Top and sides of a bench instrument, 250 a year, wiped with 70% ethanol. In mm: x from the centreline, y from the front face, z from the bench.

Outside it matches the front panel: 160 wide, z 182, corners R6. The panel's plate ends at y 10; a step 156.8 wide, top z 180.4, runs on to y 12. The chassis has M3 threads at x ±75.3, y 42/175/308, z 29.5, and a rear panel ±78.3 wide, top z 180.3, at y 336.5 to 338. Sleeves mustn't catch on screws.

On top lies a sealed deck plate, 80 x 261, centred at y 172.5. Its M3 screws at (0, 52) and (0, 293) go through to nuts below; the one at (0, 191) ends in this part. A 14 mm collar rises at (0, 124), with a 30 mm soft ring pressed up against the underside. An M4 earth stud goes at (-28, 292). Posts on the deck may be pushed sideways with 50 N, 34 above the top.

A U of 1.21 mm mild steel does it: punched and dimpled flat on a turret press, folded at two corners and powder-coated. Standard punches cut the holes; only the dimples need a forming punch and die of their own, one small turret set for all six, which 250 a year can carry. It weighs about 1.6 kg.

Its sides lie 3.5 mm outside the chassis threads. Six dimples, 3.5 deep with 45° walls, bridge that gap. Their 9 mm floors seat on the chassis, and the screw heads sink below the surface, where no sleeve catches.

The front edge stands at y 10.3, a 0.3 mm seam to the panel. The rear edge runs 2 mm past the rear panel, and the skirt ends at z 7.

All openings in the top lie within the deck's outline. The collar's is 16 mm, 1 mm clear all round and well inside the 30 mm ring. A 4.2 hole at y 191 takes a blind clinch nut. A sideways push on a post makes 50 x 34 = 1,700 N mm; against the deck's edge, 40 mm out, its screws share only 43 N.

The part in CadQuery (millimetres):

```python
"""Cover."""

import cadquery as cq


def grid(xs, ys):
    return [(x, y) for y in ys for x in xs]


M3_CLEAR = 3.4
CLINCH_HOLE = 4.2
STUD_HOLE = 4
WIDTH, TOP, DEPTH, CORNER = 160, 182, 340, 6
COVER_T, SEAM, SEAM_GAP, SKIRT_Z = 1.21, 10, 0.3, 7
DIMPLE_D, DIMPLE_H, DIMPLE_Z, DIMPLE_YS = 9, 3.5, 29.5, (42, 175, 308)
DIMPLE_HOLE, COVER_EARTH = 4, (-28, 292)
WELL_HOLE = 16
DECK_SCREWS = grid([0], (52, 191, 293))
WELL_Y = 124
CEILING = TOP - COVER_T

COVER_HOLES = {M3_CLEAR: DECK_SCREWS[::2], STUD_HOLE: [COVER_EARTH], CLINCH_HOLE: [DECK_SCREWS[1]], WELL_HOLE: [(0, WELL_Y)]}


def hood(width, top, corner):
    """A block from the skirt up to top, with its two long upper edges rounded."""
    return (
        cq.Workplane("XY", origin=(0, SEAM + SEAM_GAP, SKIRT_Z))
        .box(width, DEPTH - SEAM - SEAM_GAP, top - SKIRT_Z, centered=(True, False, False))
        .edges("|Y and >Z")
        .fillet(corner)
    )


def dimples(inset):
    return [
        (cq.Vector(s * (WIDTH / 2 - inset), y, DIMPLE_Z), cq.Vector(-s, 0, 0))
        for s in (-1, 1)
        for y in DIMPLE_YS
    ]


cover = hood(WIDTH, TOP, CORNER).cut(hood(WIDTH - 2 * COVER_T, CEILING, CORNER - COVER_T))

for point, inward in dimples(COVER_T):
    cover = cover.union(
        cq.Workplane(obj=cq.Solid.makeCone(DIMPLE_D / 2 + DIMPLE_H, DIMPLE_D / 2, DIMPLE_H, point, inward))
    )
for point, inward in dimples(0):
    cover = cover.cut(
        cq.Workplane(obj=cq.Solid.makeCone(DIMPLE_D / 2 + DIMPLE_H, DIMPLE_D / 2, DIMPLE_H, point, inward))
    )
    cover = cover.cut(
        cq.Workplane(obj=cq.Solid.makeCylinder(DIMPLE_HOLE / 2, DIMPLE_H + COVER_T, point, inward))
    )

for d, places in COVER_HOLES.items():
    cover = cover.cut(
        cq.Workplane("XY", origin=(0, 0, TOP)).pushPoints(places).circle(d / 2).extrude(-COVER_T)
    )

result = cover
```
